A rod along a robot's forearm keeps the tool level. It joins two bought rod ends whose eye centres must be 665 mm apart, the same as the forearm's pivots.

Both rod ends have female M20 x 1.5 threads, 33 mm deep, and can be had right-hand or left-hand. From eye centre to the end of the shank is 77 mm. A jam nut locks each one. The fitter has to trim the length finely with everything in place, until the tool is level.

The tool's weight keeps the rod in tension. The highest pull, 14 kN, comes when a runaway forearm is stopped. The rod is out in oily air, gets wiped down and is not painted, as paint would clog its threads. It moves with the arm, so it should be light. Yearly quantity: 300.

With 28 mm screwed into each rod end, 49 mm remains from eye centre to rod at either side, so the rod is 567 mm long. That leaves 5 mm at the bottom of each thread for trimming inward.

I thread the two ends in opposite hands. Turning the rod then moves both eyes, 3 mm per turn, and nothing has to be taken off.

A tube 20 mm outside can carry the M20 thread directly, with no welded studs. Its 12 mm bore takes out over a third of the weight and still leaves 3 mm of wall under the thread. There the section is 146 mm², and 14 kN makes about 96 MPa, under half of the yield of 304. Stainless steel needs no paint, so the threads stay free.

The tube is sawn, chamfered 1 mm at both ends to start the threads, and threaded.

The model, in CadQuery:

```python
"""Upper rod."""

import cadquery as cq

FOREARM = 665
ROD_END_LONG = 77
ROD_SCREWED_IN = 28
ROD_D, ROD_BORE = 20, 12


def rod_length(centres):
    return centres - 2 * (ROD_END_LONG - ROD_SCREWED_IN)


centres = FOREARM

tube = (
    cq.Workplane("XY")
    .circle(ROD_D / 2)
    .extrude(rod_length(centres))
    .edges("%CIRCLE")
    .chamfer(1)
    .faces(">Z")
    .workplane(origin=(0, 0, 0))
    .hole(ROD_BORE)
)

result = tube
```
